- Holds one cable inlet inside a floor duct, facing along it, so that a fitter can plug in by hand.
- Fits either of two connectors. Both have an M20 x 1.5 panel thread 12 long and a nut 24 across flats and 3 thick. The larger plug is 32 across.
- Datum: duct floor, duct's middle, front face of the inlet's seat. The connector's axis is 25 above the floor.
- Duct inside: 129.6 wide, 46.8 high under the lid.
- Two M5 studs stand in the duct floor at 24 to each side, 28 behind the front face.
- Other cables, up to 21 thick, pass along both walls.
- Load: 100 N of push or pull on the plug.
- Yearly need: 80. Dry, some dust.

The inlet needs an upright face and a foot on two studs, which is what an angle bar is. I saw 64 off S235 angle, 45 x 45 x 3, then drill it and paint it. Folding a blank would add a step and gain nothing.

The 45 height leaves 1.8 under the lid. The 64 width leaves 32.8 at each wall, so the 21 mm cable gets past. The foot points backward, under the connector's shell, and keeps the space in front free for fingers.

One hole of 20.5 takes the M20 thread of both connectors, so one part serves two places. With 3 of wall and 3 of nut, 6 of the 12 mm thread is in use. Two holes of 5.5 fit over the studs.

A push of 100 N acts 22 above the foot: 2,200 N mm on 64 x 3² / 6 = 96 mm³ is 23 MPa.

The part in CadQuery (millimetres):

```python
"""Middle panel."""

import cadquery as cq

PANEL_W = 64
PANEL_H = 45
PANEL_FOOT = 45
PANEL_T = 3
PANEL_SCREW = (24, 28)
SOCKET_UP = 25
SOCKET_PLAY = 0.5
SOCKETS = {"M12": (16, 12, 20), "M17": (16, 17, 20), "M23": (20, 23, 26), "M27": (20, 27, 30), "M40": (32, 40, 40)}  # panel thread, coupling thread, collar
CLEAR = {4: 4.5, 5: 5.5, 6: 6.6, 8: 9, 10: 11, 12: 13.5, 16: 17.5}
SIDES = (1, -1)

INLET_SCREWS = [(s * PANEL_SCREW[0], PANEL_SCREW[1]) for s in SIDES]
size = "M23"

angle = (
    cq.Workplane("YZ")
    .polyline([
        (0, 0),
        (PANEL_FOOT, 0),
        (PANEL_FOOT, PANEL_T),
        (PANEL_T, PANEL_T),
        (PANEL_T, PANEL_H),
        (0, PANEL_H),
    ])
    .close()
    .extrude(PANEL_W / 2, both=True)
)

socket = (
    cq.Workplane("XZ")
    .center(0, SOCKET_UP)
    .circle((SOCKETS[size][0] + SOCKET_PLAY) / 2)
    .extrude(-PANEL_T)
)
screws = (
    cq.Workplane("XY")
    .pushPoints(INLET_SCREWS)
    .circle(CLEAR[5] / 2)
    .extrude(PANEL_T)
)

result = angle.cut(socket).cut(screws)
```
